The operator of a bomb disposal robot watches the fingers through a camera that sits on the gripper. This part holds that camera. Datum: middle of the gripper's rear edge, on its flat lid; mm.

- Fastened with two M2.5 screws into the lid, 16 to each side and 48 forward.
- The camera's cable comes up through a 5 mm hole on the centre line, 18 forward.
- The camera is a sealed cylinder with an M12 × 1 thread 14 long and a head 14 across and 2 high. It looks straight ahead, at least 20 above the lid.
- A second lead, for a sensor on the right finger, leaves toward that side through a grommet for a 5 mm hole.
- The lid is 68 wide and 76 long.
- The lens must be protected when the gripper bumps into things.
- It rides at the end of the arm, so it must be light.
- Outdoor use, 150 a year.

A solid 6061 block, hollowed from below, protects the camera without a separate lid: the gripper closes its open side.

The camera sits 25 mm above the lid in a front wall 5 mm thick, enough for five turns of its M12 × 1 thread. The front face is recessed 5 mm round it. The camera's head stands 2 mm out of the recess floor, so the lens stays 3 mm behind the rim and the rim takes the bumps.

Weight at the arm's end costs torque in every joint, so the hollow climbs in three steps under the sloping roof. It leaves about 2 mm above at the thinnest, and 2.5 mm at the sides and rear. The steps can be milled straight from below.

The cable enters this hollow directly from its hole in the lid. A 5 mm hole in the right wall lets the finger sensor's lead out.

The foot is 6 mm thick and reaches forward of the body, where both screws can be reached from above.

The part in OpenSCAD (millimetres):

```openscad
// Wrist camera housing.

$fn = 96;
eps = 0.01;

WIRE_HOLE = 5;
WRIST_CAMERA_SCREWS = [[-16, -48], [16, -48]];
WRIST_CAMERA_Z = 25;
WRIST_CAMERA_F = 38;
WRIST_CAMERA_ROOM = [[40.5, 13], [33, 36.5], [27, 38.5]];  // steps of the housing's hollow: their front and their height
WRIST_CAMERA_HALF = 21;
SENSOR_WAY = [-23, 20];  // where the finger sensor's lead leaves the wrist camera's housing
CLEAR = 2.9;  // M2.5, ISO 273 medium
SCREW_HEAD = 5;

half = WRIST_CAMERA_HALF;
rear = 11;
front = 43;

module rect(x0, x1, y0, y1, r) {
    hull()
        for (x = [x0 + r, x1 - r], y = [y0 + r, y1 - r])
            translate([x, y]) circle(r);
}

// Side profile, y across and z up: only the top corners are rounded.
module side_profile(r = 2) {
    hull() {
        offset(r = r) offset(delta = -r)
            polygon([[-front, 0], [-rear, 0], [-rear, 45], [-front, 36]]);
        translate([-front, 0]) square([front - rear, 1]);
    }
}

module counterbored(z0, seat, z1) {
    translate([0, 0, z1 - eps]) cylinder(d = CLEAR, h = z0 - z1 + 2 * eps);
    translate([0, 0, seat]) cylinder(d = SCREW_HEAD, h = z0 - seat + eps);
}

module wrist_camera_housing() {
    difference() {
        union() {
            linear_extrude(6) rect(-half, half, -53, -8, 2);
            rotate([90, 0, 90])
                translate([0, 0, -half])
                    linear_extrude(2 * half) side_profile();
        }

        // Recess in the front
        rotate([90, 0, 0])
            translate([0, 0, WRIST_CAMERA_F])
                linear_extrude(front - WRIST_CAMERA_F + eps)
                    rect(3 - half, half - 3, 15, 33.5, 3.2);

        // Stepped hollow, open below
        for (step = WRIST_CAMERA_ROOM)
            translate([0, 0, -eps])
                linear_extrude(step[1] + eps)
                    rect(2.5 - half, half - 2.5, -step[0], -rear - 2.5, 6.5);

        // M12 x 1
        rotate([90, 0, 0])
            translate([0, WRIST_CAMERA_Z, 30])
                cylinder(d = 12, h = front - 30 + eps);

        for (p = WRIST_CAMERA_SCREWS)
            translate(p) counterbored(6, 5, 0);

        // Sensor lead
        rotate([90, 0, 90])
            translate([SENSOR_WAY[0], SENSOR_WAY[1], -half - eps])
                cylinder(d = WIRE_HOLE, h = 3 + eps);
    }
}

wrist_camera_housing();
```
